This cover closes the front half of a lobby robot's round base and holds its ultrasonic sensors. Sizes are in mm from the floor under the robot's centre, with y to the back. Below it a bumper ring, 536 across with its top at 94, slides 12 in any direction. Two seats on it, 38 across at x ±177, y -124, rise inside the cover to 109, and their screws to 114. Above it a deck has its underside at 214. Pillars at x ±110, y -40 offer shoulders at 207, with 16 mm necks above them. The rear cover meets it at y = 50, 252 in radius at height 94 and with its top at 210. Two cleats, bonded inside this cover across the seam at height 150, take the rear cover's screws, and two foam pads on this cover's top press against the deck. A lidar at (0, -160), 56 square up to 186 and 55 round above, must see forward and to both sides between 193 and 211. Six M12 sensors sit at height 120, in pairs 22 apart, one pair facing forward and one 45 degrees to each side. The cover must draw off forward with the body in place. It meets only shoes and mops; 300 a year.

A half drum this size, needed 300 times a year, suits vacuum forming: black ABS, 3 mm, with 3 degrees of draft. Front and rear come from one forming and are then parted, so their edges match. The lower edge is at 96 mm, and the ring slides under it with 2 mm to spare; at full travel its seats stay 2.6 mm clear of the wall. In front the top is a shelf at 190 mm, just below the lidar's view. From y = -72 back it rises steeply, 22 degrees from upright, to a plateau at 210, whose underside lies on the pillars' shoulders. Most of the cover hangs out ahead of them, so the cleats and pads must keep its front from dropping on the ring.

The openings follow from drawing it off forward. Slots 16.6 mm wide for the pillars' necks, and one 60 mm wide for the lidar, all run back into a mouth that is open at the seam. They are routed. The six sensor holes, 12.2 mm, are drilled square to the wall in a jig.

The model, in build123d:

```python
"""Base cover."""

import math
from collections import namedtuple
from build123d import *

SIDES = (1, -1)  # left, right
DRAFT = 3  # of formed and moulded shells
FORM_PAST = 14  # the forming tool runs on this far below the ring's top
SPINE_Y = 50  # the front and rear covers meet in this plane
SEAM_GAP = 0.6
SONAR_PAIR = 22
SONAR_BARREL = (12, 11)
BASE_SONAR_Z, BASE_SONAR_ANGLES = 120, (-135, -90, -45)
REAR_SONAR_ANGLES = (60, 120)
GLUE = 0.2  # play of a round seat in a shell
COVER_WALL = 3
RING_Z = (26, 94)
COVER_R, SHELF_Z, COVER_EDGE = 252, 190, 12  # the upper black tier; the lidar looks out over its shelf
PLATEAU_R, PLATEAU_Y, PLATEAU_SLOPE, PLATEAU_CORNER, PLATEAU_EDGE = 232, -72, 22, 30, 6
COVER_GAP, COVER_MOUTH_L = 2, 110  # above the ring, which slides under it
LIDAR_Y = -160
LIDAR_W = 56
PILLAR_NECK = 16
PILLAR_AT = (220, 150, 0, 35)
DECK_Z = 214
PLATEAU_Z = DECK_Z - 4  # room for the formed wall to run thick


def sin(a):
    return math.sin(math.radians(a))


def cos(a):
    return math.cos(math.radians(a))


def tan(a):
    return math.tan(math.radians(a))


UP = (0, 0, 1)
Bore = namedtuple("Bore", "at along d depth tap tap_depth ream sink", defaults=(0, 0, 0, 0))


def drilled(points, along, d, depth, sink=0):
    return [Bore(tuple(p), tuple(along), d, depth, sink=sink) for p in points]


def drill(holes):
    """Cuts holes into the part being built."""
    tools = []
    for h in holes:
        r, wide, cone = h.d / 2, (h.tap or h.ream or h.d) / 2, h.d / 2 / tan(59)
        step = -h.tap_depth if h.tap else 1 - h.depth if h.ream else -h.depth
        mouth = [(h.sink / 2 + 1, 1), (wide, wide - h.sink / 2)] if h.sink else [(wide, 0.2)]
        outline = [(0, mouth[0][1]), *mouth, (wide, step), *([(r, step), (r, -h.depth)] if wide > r else []), (0, -h.depth - cone)]
        tools.append(Plane(h.at, z_dir=-Vector(h.along)) * Solid.revolve(Face(Wire.make_polygon([(x, 0, z) for x, z in outline])), 360, Axis.Z))
    add(tools, mode=Mode.SUBTRACT)


def cover_form(inset=0):
    """The upper tier as a solid: a drum with a shelf in front, and behind it a plateau that rises to just below the deck."""
    low, shelf = RING_Z[1] - FORM_PAST, SHELF_Z - inset
    flank = inset / cos(PLATEAU_SLOPE) - inset * tan(PLATEAU_SLOPE)
    with BuildPart() as drum:
        with BuildSketch(Plane.XY.offset(low)):
            Circle(COVER_R + FORM_PAST * tan(DRAFT) - inset)
        extrude(amount=shelf - low, taper=DRAFT)
        fillet(drum.edges().group_by(Axis.Z)[-1], COVER_EDGE - inset)
        with BuildSketch(Plane.XY.offset(shelf)) as plan:
            with Locations(Rot(0, 0, -90)):
                Circle(PLATEAU_R - flank)
            with Locations((0, PLATEAU_Y + flank)):
                Rectangle(3 * PLATEAU_R, PLATEAU_R, align=(Align.CENTER, Align.MAX), mode=Mode.SUBTRACT)
            fillet(plan.vertices().group_by(Axis.Y)[0], PLATEAU_CORNER - flank)
        extrude(amount=PLATEAU_Z - SHELF_Z, taper=PLATEAU_SLOPE)
        fillet(drum.edges().group_by(Axis.Z)[-1], PLATEAU_EDGE - inset)
    return drum.part


def on_cover(angle, z, aside=0):
    """A point of the upper tier's wall, and its outward normal."""
    r = COVER_R - (z - RING_Z[1]) * tan(DRAFT)
    angle += math.degrees(aside / r)
    return Vector(r * cos(angle), r * sin(angle), z), Vector(cos(angle) * cos(DRAFT), sin(angle) * cos(DRAFT), sin(DRAFT))


def through(spots, d, wall):
    """Holes square through a shell."""
    return [h for point, normal in spots for h in drilled([point + normal], -normal, d, wall + 3)]


BASE_SONARS, REAR_SONARS = ([on_cover(a, BASE_SONAR_Z, s * SONAR_PAIR / 2) for a in angles for s in SIDES] for angles in (BASE_SONAR_ANGLES, REAR_SONAR_ANGLES))
COVER_HOLES = through(BASE_SONARS, SONAR_BARREL[0] + GLUE, COVER_WALL)


def cover_openings(side):
    """For the front (-1) or rear (1) half: the mouth, notches for the pillars' necks, and in front the lidar's slot."""
    notch, reach = PILLAR_NECK + 0.6, PILLAR_AT[3] + side * COVER_MOUTH_L / 2
    with BuildSketch() as mouth:
        with Locations((0, (SPINE_Y - side * notch + reach) / 2)):
            RectangleRounded(PILLAR_AT[0] + notch, abs(reach - SPINE_Y) + notch, notch / 2)
    with BuildSketch() as notches:
        for x in (PILLAR_AT[0] / 2, -PILLAR_AT[0] / 2):
            SlotCenterPoint((x, reach), (x, PILLAR_AT[3] + side * PILLAR_AT[1] / 2), notch)
    with BuildSketch() as slot:
        SlotCenterPoint((0, (LIDAR_Y + reach) / 2), (0, LIDAR_Y), LIDAR_W + 4)
    return {"mouth": mouth.sketch, "notches for the pillars": notches.sketch, **({"slot for the lidar": slot.sketch} if side < 0 else {})}


side = -1
holes = COVER_HOLES

with BuildPart() as cover:
    add(cover_form())
    split(bisect_by=Plane.XY.offset(RING_Z[1] + COVER_GAP))
    split(bisect_by=Plane((0, SPINE_Y + side * SEAM_GAP / 2, 0), z_dir=(0, side, 0)))
    add(cover_form(COVER_WALL), mode=Mode.SUBTRACT)
    for opening in cover_openings(side).values():
        extrude(opening, amount=2 * DECK_Z, dir=UP, mode=Mode.SUBTRACT)
    drill(holes)

result = cover.part
```
